The camera mast of a patrol robot stands on a cross tube, 60 mm wide fore and aft, and this foot joins each end of that tube to the frame. The tube lies on top of it, centred fore and aft, and stops 10 mm short of its outer edge. Below, under a 2 mm floor sheet, lies a 30 mm wide rail with two M6 threads, 44 mm ahead of and behind the tube's centreline, and cap screws must go in from above beside the tube. Someone pushing the camera can apply 300 N fore and aft, 684 mm above the foot's top face, shared by the two feet. It sits inside the body, in damp air; 120 are wanted each year.

The push makes 300 x 0.684 = 205 Nm, or 103 Nm for each foot. The foot tips about the tube's far side, 30 + 44 = 74 mm from the screw that holds it down, so that screw takes 1.39 kN. The screw sits 14 mm outside the tube's side, so the plate bends there with 19,500 Nmm.

I use 4 mm plate, 40 mm wide, of which the tube holds 30 mm: the section modulus there is 30 x 4² / 6 = 80 mm³ and the stress 244 MPa. In S355 that is 69% of yield, which leaves room for the weld beside it.

The foot is 112 mm long, 12 mm beyond each screw. The 10 mm screw heads keep 9 mm from the tube's side, enough for the weld and a hexagon key. The holes are 6.6 mm, to take up what welding shifts. Laser cutting gives the finished outline with 5 mm corners, and the coat follows after welding.

The model, in CadQuery:

```python
"""Post pad."""

import cadquery as cq

LUG_T = 4
POST_BOLTS_Y = (-157, -69)
HEAD_Y = -113

result = (
    cq.Workplane("XY")
    .rect(40, 112)
    .extrude(LUG_T)
    .edges("|Z")
    .fillet(5)
    .faces(">Z")
    .workplane(origin=(0, 0, LUG_T))
    .pushPoints([(0, y - HEAD_Y) for y in POST_BOLTS_Y])
    .hole(6.6)
)
```
